A lopper's blade needs a fixed stop on the frame, so that the handles don't run on when the jaws are shut.

Datum: the frame face on which the blade slides, at the stop's own axis.

- The frame is a hardened steel plate, 4.9 mm thick, with a 7.6 mm hole on the axis.
- The blade is 3.9 mm thick and runs 0.05 mm above the face. Its edge has a hollow of 4.95 mm radius, whose floor must come to rest 4.5 mm from the axis.
- With 200 N on each fully extended handle, the blade pushes sideways with 5.7 kN, centred 2 mm above the face.
- The stop must not work loose or wear a flat over 10,000 closings, outdoors.
- 50,000 a year.

The blade needs a hard face to land on, while the fixing must be soft enough to form. One cold-headed piece of C10C does both: the head and upper shank are case-hardened to 56 HRC, and the tail stays soft and is riveted over behind the plate, to 10.5 mm across and 1.5 mm thick.

The 9 mm head fits the hollow closely, so contact pressure is about 1,040 MPa. It stands 4.5 mm high. Less the 0.6 mm round on its rim, that leaves 3.9 mm of straight side, which backs all but the last 0.05 mm of the blade.

The 7.5 mm shank is weakest at the plate's face. There it sees 5,700/44.2 = 129 MPa in shear and 5,700 x 2/41.4 = 275 MPa in bending, about 355 MPa together. That leaves little for a slammed handle.

The model, in FreeCAD:

```python
"""Stop stud."""

import FreeCAD as App
import Part
from FreeCAD import Vector

PLATE = 5
GRIND = 0.1
HOOK_T = PLATE - GRIND
STUD_D = 9
STUD_H = 4.5
STUD_SHANK, STUD_SET = 7.5, (10.5, 1.5)  # shank, and the head riveted on it

bottom = -HOOK_T - STUD_SET[1]

stud = Part.makeCylinder(STUD_D / 2, STUD_H)
shank = Part.makeCylinder(STUD_SHANK / 2, HOOK_T, Vector(0, 0, -HOOK_T))
head = Part.makeCylinder(STUD_SET[0] / 2, STUD_SET[1], Vector(0, 0, bottom))
stud = stud.fuse(shank).fuse(head).removeSplitter()

end_edges = [
    e
    for e in stud.Edges
    if min(abs(e.CenterOfMass.z - STUD_H), abs(e.CenterOfMass.z - bottom)) < 1e-4
]
stud = stud.makeFillet(0.6, end_edges)

result = stud
Part.show(result)
```
